Inside each plastic-covered arm of a gesture robot runs one load-carrying member, from the shoulder shaft to the hand. The arm has a fixed elbow and carries no payload.

Datum: the shoulder's cross screw, measured along the arm.

- Shoulder: round socket, 18.25 bore, mouth about 14 beyond the datum, floor 8 behind it; M5 cross screw at 0
- Elbow: at 265, bent 34° forward
- Beyond the elbow: hand's screw, 4.2 tapping, at 204; the hand's 18.3 bore goes on to 232
- Shell screws, 4.2 tapping: at 70 and 210, then 55 and 160 beyond the elbow
- All screws run front to back, in the plane of the bend
- Loads: a 50 N sideways tug at the fingertips, 600 from the datum; 12 N m from the drive, fore and aft
- Keep it light: the drive lifts it
- 400 a year

Round sockets at both ends and a single bend make this a tube: 18 × 3 in 6061-T6, bent once, then cross-drilled.

The sideways tug is the hard case. At the socket's mouth it gives 50 × 586 mm = 29 N m, and a section modulus of 459 mm³ makes that 64 MPa, well under the alloy's 240. The screw holes lie on the neutral axis for this load. Fore and aft they do weaken the tube, but 12 N m at the shoulder's screw hole gives only about 45 MPa.

The bend's radius is 72, four diameters. That stretches the outside by 9 / 72 = 12.5%, near what this hard temper bears, so the bend is to be tested. It uses 22 mm of each leg, so the nearest screw holes, at 210 and 55, stay on straight tube. The far end stops 226 mm beyond the elbow, 6 mm short of the end of the hand's bore. The whole spine weighs about 0.19 kg. Both ends are chamfered 0.5 to enter their sockets.

CAD program (CadQuery, mm):

```python
"""Arm spine."""

import math
import cadquery as cq

ELBOW_BEND = 34
UPPER_L, FORE_L = 265, 216
SPINE_D, SPINE_WALL, SPINE_R, SPINE_ENDS = 18, 3, 72, (8, 10)
UPPER_SCREWS, FORE_SCREWS, WRIST_SCREW = (70, 210), (55, 160), -12
CLEAR = {4: 4.5, 5: 5.5}  # ISO 273, medium
LEAD_IN = 0.5

bend = math.radians(ELBOW_BEND)
ELBOW = cq.Plane(
    origin=(UPPER_L, 0, 0),
    xDir=(math.cos(bend), 0, math.sin(bend)),
    normal=(-math.sin(bend), 0, math.cos(bend)),
)


def make_arm_spine():
    tangent = SPINE_R * math.tan(bend / 2)  # from the elbow to each end of its arc
    path = (
        cq.Workplane("XZ")
        .moveTo(-SPINE_ENDS[0], 0)
        .lineTo(UPPER_L - tangent, 0)
        .tangentArcPoint(
            (UPPER_L + tangent * math.cos(bend), tangent * math.sin(bend)), relative=False
        )
        .polarLine(FORE_L + SPINE_ENDS[1] - tangent, ELBOW_BEND)
    )
    spine = (
        cq.Workplane("YZ", origin=(-SPINE_ENDS[0], 0, 0))
        .circle(SPINE_D / 2)
        .circle(SPINE_D / 2 - SPINE_WALL)
        .sweep(path)
    )
    # the outer rims only
    spine = (
        spine.faces("%PLANE")
        .edges()
        .filter(lambda e: e.Length() > math.pi * (SPINE_D - SPINE_WALL))
        .chamfer(LEAD_IN)
    )

    shoulder_hole = cq.Workplane("XY").circle(CLEAR[5] / 2).extrude(SPINE_D, both=True)
    upper_holes = (
        cq.Workplane("XY")
        .pushPoints([(x, 0) for x in UPPER_SCREWS])
        .circle(CLEAR[4] / 2)
        .extrude(SPINE_D, both=True)
    )
    fore_holes = (
        cq.Workplane(ELBOW)
        .pushPoints([(x, 0) for x in (*FORE_SCREWS, FORE_L + WRIST_SCREW)])
        .circle(CLEAR[4] / 2)
        .extrude(SPINE_D, both=True)
    )
    return spine.cut(shoulder_hole).cut(upper_holes).cut(fore_holes)


result = make_arm_spine()
```
